In a tape robot's lift, a motor of 1,200 rpm and 20 Nmm must turn a lead screw of 2 mm lead at half its speed, quietly and without grease. The motor's steel pinion has 16 teeth of module 0.8 and 20°, is 4 mm wide and stands 19.3 mm from the screw's axis. This wheel sits on the screw's 5 mm end, which has a flat that leaves 4.5 mm, between an 8 mm shoulder above and a bush flange 4.25 mm below it; 4,000 wheels a year are needed.

Half the speed from 16 teeth means 32 teeth, with a pitch diameter of 25.6 mm. Pitch radii of 12.8 and 6.4 mm leave 0.1 mm of the given centre distance as play.

The wheel is moulded in PA6, which runs quietly and dry against a steel pinion. The tooth force is only 20 / 6.4 = 3.1 N, so a tooth sees about 3.1 / (4 x 0.8 x 0.36) = 2.7 MPa.

It is 4 mm wide like the pinion. Against the shoulder, that leaves 0.25 mm to the bush.

The D-shaped bore is 0.08 mm under the shaft's size, so the wheel presses on and the flat drives it. The teeth are thinned by 0.08 mm for backlash. With the pinion's share this comes to about 0.2 mm at the rim, which moves the lift by less than 0.01 mm.

The model, in FreeCAD:

```python
"""Lift gear."""

from math import acos, cos, degrees, pi, radians, sin, sqrt, tan

import FreeCAD as App
import Part
from FreeCAD import Vector

MODULE = 0.8
GEAR_TEETH = 32
GEAR_W = 4
TOOTH = MODULE * pi


def polar(r, angle):
    return Vector(r * cos(radians(angle)), r * sin(radians(angle)), 0)


def gear_outline(teeth):
    """Involute teeth of 20 degrees with backlash; tooth 0 lies on +x."""
    pitch = MODULE * teeth / 2
    base, tip, root = pitch * cos(radians(20)), pitch + MODULE, pitch - 1.25 * MODULE
    involute = lambda r: tan(acos(base / r)) - acos(base / r)
    half = lambda r: degrees((TOOTH / 2 - 0.08) / (2 * pitch) + involute(pitch) - involute(max(r, base)))
    foot, step = max(base, root), 360 / teeth
    edges = []
    for a in (k * step for k in range(teeth)):
        if base > root:
            edges.append(Part.LineSegment(polar(root, a - half(root)), polar(base, a - half(base))))
        edges += [
            Part.Arc(polar(foot, a - half(foot)), polar(pitch, a - half(pitch)), polar(tip, a - half(tip))),
            Part.Arc(polar(tip, a - half(tip)), polar(tip, a), polar(tip, a + half(tip))),
            Part.Arc(polar(tip, a + half(tip)), polar(pitch, a + half(pitch)), polar(foot, a + half(foot))),
        ]
        if base > root:
            edges.append(Part.LineSegment(polar(base, a + half(base)), polar(root, a + half(root))))
        edges.append(
            Part.Arc(polar(root, a + half(root)), polar(root, a + step / 2), polar(root, a + step - half(root)))
        )
    return Part.Wire([edge.toShape() for edge in edges])


def d_section(d, flat):
    x = flat - d / 2
    y = sqrt((d / 2) ** 2 - x**2)
    bottom, top = Vector(x, -y, 0), Vector(x, y, 0)
    arc = Part.Arc(bottom, Vector(-d / 2, 0, 0), top)
    return Part.Wire([arc.toShape(), Part.LineSegment(top, bottom).toShape()])


teeth = GEAR_TEETH
bore = 5
flat = 4.5
tight = 0.08

wheel = Part.Face(gear_outline(teeth)).extrude(Vector(0, 0, GEAR_W))
wheel = wheel.cut(Part.Face(d_section(bore - tight, flat - tight)).extrude(Vector(0, 0, GEAR_W)))

result = wheel
Part.show(result)
```
